Each driven wheel of a pipe robot needs a tread that grips damp pipe walls. It sits on a knurled drum, 44 mm across and 17 mm wide, between two 48 mm metal discs that are screwed together, and turns at 20 rpm with up to 1.4 N m; 50 N presses it to the wall in use and 300 N in a stall. The gear case beside it reaches 27.6 mm from the axle and must clear weld seams 5 mm high, the robot must make at least 3 m/min, and crews change worn ones on site, so 36 a year are needed for the robots alone, with no money for a mould.

Clearance sets the size. 27.6 mm of gear case and a 5 mm seam need a radius of 32.6 mm; I take 33.5 mm, a 67 mm tyre. At 20 rpm that also gives 4.2 m/min.

With no mould, I turn it from polyurethane tube, 85 Shore A, with sharp tools. This rubber wears slowly and is firm enough to machine.

It is held without glue, so that it can be changed. The bore is 42.5 mm, which stretches 1.5 mm onto the knurled drum. The tyre is 17.4 mm wide, so the discs squeeze it by 0.4 mm when they are screwed up. Together these carry the torque.

Twenty grooves across the tread, 2 mm wide and 1.8 mm deep, give water a way out and leave edges that bite. A shallow groove runs round the middle. The shoulders are rounded to 5 mm, because a wheel set to one side of the pipe's centre meets the curved wall there.

CAD program (build123d, mm):

```python
"""Tyre. Turned and grooved from amber polyurethane tube, 85 Shore A."""

from build123d import *

TYRE_D = 67
TYRE_W = 17
TYRE_SHOULDER = 5
TREADS, TREAD_W, TREAD_DEEP, RIB_GROOVE = 20, 2, 1.8, (1.2, 0.7)
TYRE_GRIP, TYRE_STRETCH = 0.2, 1.5  # the hub and disc squeeze each face; the bore is under the size of the knurled drum
HUB_DRUM = 44

with BuildPart() as part:
    with BuildSketch(Plane.XZ) as section:
        with Locations(((HUB_DRUM - TYRE_STRETCH) / 2, 0)):
            Rectangle((TYRE_D - HUB_DRUM + TYRE_STRETCH) / 2, TYRE_W + 2 * TYRE_GRIP, align=(Align.MIN, Align.CENTER))
        fillet(section.vertices().group_by(Axis.X)[-1], TYRE_SHOULDER)
        with Locations((TYRE_D / 2, 0)):
            Rectangle(2 * RIB_GROOVE[1], RIB_GROOVE[0], mode=Mode.SUBTRACT)
    revolve(axis=Axis.Z)
    with BuildSketch():
        with PolarLocations(TYRE_D / 2, TREADS, 180 / TREADS):
            SlotOverall(2 * TREAD_DEEP, TREAD_W)
    extrude(amount=TYRE_W, both=True, mode=Mode.SUBTRACT)

result = part.part
```
